Two of these join a robot's carrying handle to its pivots, one at each end, so that the handle stows against the tail and swings out for the hand.

Datum: the pivot, an M6 screw 24 mm behind the tail's flat back. The handle is an 18 mm bar with an M6 thread in each end and a 24 mm rubber grip. Swung straight back, the grip must leave at least 45 mm to the tail. Stowed upright, it must pass under a box whose floor is 54 mm above the pivot. Between the bar's end and the fixed bracket there are 3.9 mm, which also have to hold a disc spring 12.5 mm across and 1 mm high when free. That spring should drag enough to keep the handle where it is put. Each link pulls with up to 200 N. Outdoor use; 300 a year.

The length has to lie between two limits. For 45 mm of hand room it must be at least 45 - 24 + 12 = 33 mm, and to stow under the box at most 54 - 12 = 42 mm. I take 35.2 mm between centres, which gives 47 mm of room.

The thickness follows from the gap: 3 mm leaves 0.9 mm for the spring, which is pressed by 0.1 mm and drags on the link. That is a stock sheet, so the part is laser cut from 5052-H32 and tumbled, with no bend.

The pivot end is 16 mm wide round a 6.3 mm hole, so the spring bears fully. The other end is 20 mm wide round a 6.6 mm hole and covers the bar's end. A pull of 200 N on the 9.7 x 3 mm beside the pivot hole is only 7 MPa.

The part in build123d (millimetres):

```python
"""Handle link, drawn as stowed: x runs forward to the tail, y up, and the pivot lies at (-96, 46). Swung out, the grip stands 47 clear of the tail."""

import math
from build123d import *

ADD = Mode.ADD
CLEAR = {2: 2.4, 2.5: 2.9, 2.9: 3.3, 3: 3.4, 4: 4.5, 5: 5.5, 6: 6.6}
HANDLE_AT = (-100, 81)
HANDLE_D = 18
BRACKET_T = 3
HANDLE_PIVOT = (-96, 46)


def polar(r, angle, centre=(0, 0)):
    return centre[0] + r * math.cos(math.radians(angle)), centre[1] + r * math.sin(math.radians(angle))


def circles(d, spots=((0, 0),)):
    with BuildSketch() as shape:
        with Locations(*spots):
            Circle(d / 2)
    return shape.sketch


def wrap(*rounds):
    """The outline that a band takes round circles (x, y, radius), given counter-clockwise."""
    pairs = list(zip(rounds, rounds[1:] + rounds[:1]))
    normals = [math.degrees(math.atan2(b[1] - a[1], b[0] - a[0]) - math.acos((a[2] - b[2]) / math.dist(a[:2], b[:2]))) for a, b in pairs]
    with BuildSketch() as shape:
        with BuildLine():
            for k, (a, b) in enumerate(pairs):
                CenterArc(a[:2], a[2], normals[k - 1], (normals[k] - normals[k - 1]) % 360)
                Line(polar(a[2], normals[k], a), polar(b[2], normals[k], b))
        make_face()
    return shape.sketch


def pad(sketch, start, end, on=Plane.XY, mode=ADD):
    extrude(on.offset(min(start, end)) * sketch, abs(end - start), dir=on.z_dir, mode=mode)


PIVOT_HOLE = 6.3

with BuildPart() as link:
    pad(wrap((*HANDLE_PIVOT, 8), (*HANDLE_AT, HANDLE_D / 2 + 1)) - circles(PIVOT_HOLE, [HANDLE_PIVOT]) - circles(CLEAR[6], [HANDLE_AT]), 0, BRACKET_T)

result = link.part
```
